A light-blue disc marks each shoulder of the robot, and it also has to hold the white arm against the body. Nothing that holds it may show outside. Depths run inwards from the centre of the disc's face, along its axis, which points 24° above the horizontal.

The arm has a conical recess, 9.1 mm across at its floor, 1.9 mm deep, with sides at 26° to the axis. From there a horizontal hole of 6.1 mm runs on, centred on the axis at 3.5 mm depth, with a keyway above it, 1.4 mm wide and reaching 4.7 mm from the centre. The body's wall follows with a horizontal 5.5 mm hole, centred at 6.7 mm. Its inner face is a flat square to the axis at 8 mm depth, 8.4 mm across, and can be reached from inside. A child may lift the whole robot, 4 N, by one arm. 40,000 a year.

The arm is clamped between the disc's head outside and a screw inside, so the disc is a short blind nut with a domed cap. ABS in the brand's blue moulds it in one shot and takes a thread-forming screw.

The head is 10.5 mm across, and its edge tapers to sit in the recess. The stem is 4.6 mm thick, which passes both horizontal holes although it stands at 24° to them. It ends at 7.6 mm, 0.4 mm short of the inner flat, so the screw pulls the arm tight before the stem touches its head.

A 1.8 mm pilot hole runs up to 1.4 mm below the face. A 2.3 x 6 mm screw enters it by 5.6 mm, ample for 4 N, and the face stays closed. The screw needs a washer head, 7.5 mm across, to bear on the inner flat: an ordinary 4.4 mm head would slip into the body's 5.5 mm hole and clamp nothing.

Driving the screw would spin a round disc. A key 1.2 mm thick, reaching 4.2 mm from the axis, stands in the keyway and stops that.

CAD program (CadQuery, mm):

```python
"""Arm disc."""

import math
import cadquery as cq

DRAFT = 0.6
PILOT_D = 1.8
BOSS_D = 4.6
DISC_D = 10.5
DISC_HEAD = 1.9
DISC_SEAT = 8
DISC_KEY = (1.2, 4.2, 4.4)  # thickness, reach, depth under the disc's face
STOP_PLAY = 0.4


def tan(degrees):
    return math.tan(math.radians(degrees))


def make_arm_disc():
    edge, foot = DISC_D / 2, -DISC_SEAT + STOP_PLAY
    crown = (edge**2 + 0.55**2) / (2 * 0.55)
    half = math.atan2(0.55, edge)
    part = (
        cq.Workplane("XZ")
        .moveTo(0, 0)
        .threePointArc((crown * math.sin(half), crown * (math.cos(half) - 1)), (edge, -0.55))
        .lineTo(edge - 0.15, -0.8)
        .lineTo(edge - 0.72, -DISC_HEAD)
        .lineTo(BOSS_D / 2, -DISC_HEAD)
        .lineTo(BOSS_D / 2 - 0.07, foot)
        .lineTo(PILOT_D / 2, foot)
        .lineTo(PILOT_D / 2 - 0.07, -1.4)
        .lineTo(0, -1.4)
        .close()
        .revolve(360, (0, 0, 0), (0, 1, 0))
    )
    # A key that stops the disc from turning with its screw
    thick, reach, deep = DISC_KEY
    inner = BOSS_D / 2 - 0.5
    height = deep - DISC_HEAD
    grow = height * tan(DRAFT)
    key = (
        cq.Workplane("XY", origin=(0, (inner + reach) / 2, -deep))
        .rect(thick, reach - inner)
        .workplane(offset=height)
        .rect(thick + 2 * grow, reach - inner + 2 * grow)
        .loft(ruled=True)
    )
    return part.union(key)


result = make_arm_disc()
```
